This contact grips one pin of a C20 plug and passes 16 A to a busbar. Three per outlet, 48,000 a year.

Datum: contact axis on the panel's face; depths run to the rear, and the outlet's face is 2 in front.
- Pin: 6 wide, 2 thick, entering from the front. The earth pin is centred on the contact axis; each line pin's middle lies 0.5 off it along the pin's width, toward the earth pin.
- Housing: a chamber 5.1 across the pin's thickness and 8 along its width; a shoulder at 12.55 deep; behind it a pocket 4.4 x 11.8.
- Retaining plate at 25 deep: two slits, 1.0 x 11.2 and 3.6 apart, with a peg between them, 2.0 x 10.2 and 1.5 high.
- Busbar: round, 2.8, crossing at 36 deep, 2.7 to one side along the pin's width. It runs parallel to the pin's thickness, is threaded in from the end, and is soldered.

Live metal must start at least 5 behind the outlet's face. Three contacts together should release a plug with 10 to 60 N. Air up to 45 °C.

Two leaves face each other, joined by a U-shaped bridge, so the pin is squeezed from both sides and the housing need not supply the spring force. Phosphor bronze, 0.6 thick, gives spring and conductivity; tin keeps it solderable.

The leaves are 5.4 wide and close to about 1.1, so a 2 mm pin spreads each by 0.45. I estimate 12 N a leaf, to be tested. Six leaves at a friction of 0.26 to 0.61 release a plug with 19 to 44 N. The tips flare to 2.5 to lead the pin in, and start 5.5 behind the outlet's face. Both leaves together carry 16 / (2 x 5.4 x 0.6) = 2.5 A/mm².

The bridge lies between 12.6 and 25 deep, held by shoulder and plate, so plug forces go into the plastic. A 1.2 radius eases the corner where leaf meets bridge.

Each tail leans 2.7 sideways to an eye with a 3.0 hole, which leaves 0.1 round the bar for solder. A progressive die makes it from strip.

The part in CadQuery (millimetres):

```python
"""C19 contact."""

import math
import cadquery as cq

C13_ROW, C19_ROW = 18.5, 21.2
BOSS_H = 20
LEAF, THROAT = 5.4, 1  # spread by 0.45, at 12 N; a plug pulls out with 19 to 44 N
FACE_T = 2
NECK_L = 7
LEAF_T, LEAF_R, LEAF_ROOT, BRIDGE_AT, BRIDGE_NECK, NECK_R = 0.6, 1.2, 11, 12.6, 1.3, 1.2
THROAT_AT, MOUTH, MOUTH_AT = 5.6, 2.5, 3.6  # live metal lies 5.5 behind the outlet's face: reinforced insulation
BUS_D = 2.8
BUS_Y = 36
FORK = BUS_D + 0.2  # each bar is threaded through the tails of its row, then soldered
EYE_W, EYE_X = 5.6, C19_ROW - C13_ROW

floor_depth = BOSS_H - FACE_T
rear_depth = floor_depth + NECK_L
contact_reach = LEAF / 2 + BRIDGE_NECK + LEAF_R + LEAF_T


def bent(workplane, section, thickness, radius):
    """The closed outline of a sheet whose middle follows the section, with its inner bend radius."""
    points = [cq.Vector(*p) for p in section]
    runs = [(q - p).normalized() for p, q in zip(points, points[1:])]
    normals = [cq.Vector(-d.y, d.x) for d in runs]
    half = thickness / 2
    left, right = [], []
    for i, p in enumerate(points[1:-1]):
        a, b = runs[i], runs[i + 1]
        inward = (b - a).normalized()
        centre = p + inward * (2 * (radius + half) / (a + b).Length)
        turn = math.copysign(1, a.cross(b).z)
        for side, arcs in ((1, left), (-1, right)):
            r = radius + half - side * turn * half
            arcs.append((centre - normals[i] * (turn * r), centre - inward * r, centre - normals[i + 1] * (turn * r)))

    first, last = normals[0] * half, normals[-1] * half
    start = points[0] + first
    outline = workplane.moveTo(start.x, start.y)
    for begin, middle, end in left:
        outline = outline.lineTo(begin.x, begin.y).threePointArc(middle, end)
    for corner in (points[-1] + last, points[-1] - last):
        outline = outline.lineTo(corner.x, corner.y)
    for end, middle, begin in reversed(right):
        outline = outline.lineTo(begin.x, begin.y).threePointArc(middle, end)
    corner = points[0] - first
    return outline.lineTo(corner.x, corner.y).close()


leaf_section = [
    ((gap + LEAF_T) / 2, -depth)
    for gap, depth in ((FORK, rear_depth), (FORK, LEAF_ROOT), (THROAT, THROAT_AT), (MOUTH, MOUTH_AT))
]

x, y = contact_reach - LEAF_T / 2, (FORK + LEAF_T) / 2
bridge_section = [(-LEAF / 2, -y), (x, -y), (x, y), (-LEAF / 2, y)]

# The tail's outline as (x, z), from the leaf's rear edge round the eye and back.
root, left, right = LEAF / 2 + BRIDGE_NECK - 0.3, EYE_X - EYE_W / 2, EYE_X + EYE_W / 2
near, far = EYE_W / 2 - BUS_Y, -EYE_W / 2 - BUS_Y
eye_tail = [(root - EYE_W, -rear_depth), (left, near), (left, far), (right, far), (right, near), (root, -rear_depth)]

leaf = bent(cq.Workplane("YZ"), leaf_section, LEAF_T, LEAF_R).extrude(LEAF / 2, both=True)

bridge = bent(
    cq.Workplane("XY", origin=(0, 0, -rear_depth)), bridge_section, LEAF_T, LEAF_R
).extrude(rear_depth - BRIDGE_AT)

tail = (
    cq.Workplane("XZ", origin=(0, FORK / 2 + LEAF_T, 0))
    .polyline(eye_tail)
    .close()
    .moveTo(EYE_X, -BUS_Y)
    .circle(FORK / 2)
    .extrude(LEAF_T)
    .edges("|Y")
    .edges("<Z")
    .fillet(EYE_W / 2 - 0.1)
)

neck = cq.selectors.BoxSelector(
    (LEAF / 2 - 0.1, -FORK, -BRIDGE_AT - 0.1),
    (LEAF / 2 + 0.1, FORK, -BRIDGE_AT + 0.1),
)

result = (
    bridge
    .union(leaf)
    .union(leaf.mirror("XZ"))
    .edges("|Y")
    .edges(neck)
    .fillet(NECK_R)
    .union(tail)
    .union(tail.mirror("XZ"))
)
```
